Between two 4 mm steel plates of a breaker mechanism, with outer faces 48 mm apart and 8 mm holes in line, goes a small shaft that serves in three places: as pivot of the trip latch, as pivot of an indicator and as anchor for springs. The worst of these is the latch, a 6 mm wide lever with a 9.97 mm press bore, centred 29.2 mm from the outer face of the left plate, which loads the shaft with 1.5 kN. It must not wander out of the plates, which close over it from both sides during assembly. That makes 3,000 a year, for dry indoor use.

A plain 8 mm pin would fit the holes, but with 1.5 kN at 27.2 and 16.8 mm from the middles of the plates the moment is 15.6 N m, or about 310 MPa. That is too close to the yield of plain C45. At 10 mm the same load gives 160 MPa, and the lever's bore wants 10 mm anyway.

So the shaft is turned with a 10 mm body and a 7.9 mm journal at each end. The body is 39.8 mm long in a 40 mm space: its shoulders trap it between the plates with 0.2 mm of play, and no circlip or washer is needed. The journals end flush with the outer faces, clear of whatever moves outside. The latch is pressed on with 0.03 mm of interference and turns with the shaft. Both ends are alike, so it can't be put in the wrong way round. Tumbling and zinc finish it.

The part in build123d (millimetres):

```python
"""Cross shaft."""

from build123d import *

PLATES = (10, 54, 108)
PLATE = 4
PIN = 8
ROD = 10
RUN = 0.1


def outline(*corners):
    """A polygon; a corner with a third number is rounded to that radius."""
    with BuildSketch() as sketch:
        Polygon(*[corner[:2] for corner in corners], align=None)
        for a, b, radius in (corner for corner in corners if len(corner) > 2):
            fillet(sketch.vertices().sort_by_distance((a, b, 0))[0], radius)
    return sketch.sketch


def turned(*profile, mode=Mode.ADD):
    """Revolves (radius, z) points about z."""
    revolve(Plane.XZ * outline(*profile), Axis.Z, mode=mode)


def cross_shaft(first, last, journal, long):
    """Spans from the outer face of the left plate, here at z = 10, to that of the right one, at z = 58; it is knurled where levers are pressed on."""
    left, right = first + long + RUN, last - long - RUN
    turned((0, first), (journal / 2, first), (journal / 2, left), (ROD / 2, left), (ROD / 2, right), (journal / 2, right), (journal / 2, last), (0, last))


with BuildPart() as part:
    cross_shaft(PLATES[0], PLATES[1] + PLATE, PIN - RUN, PLATE)

result = part.part
```
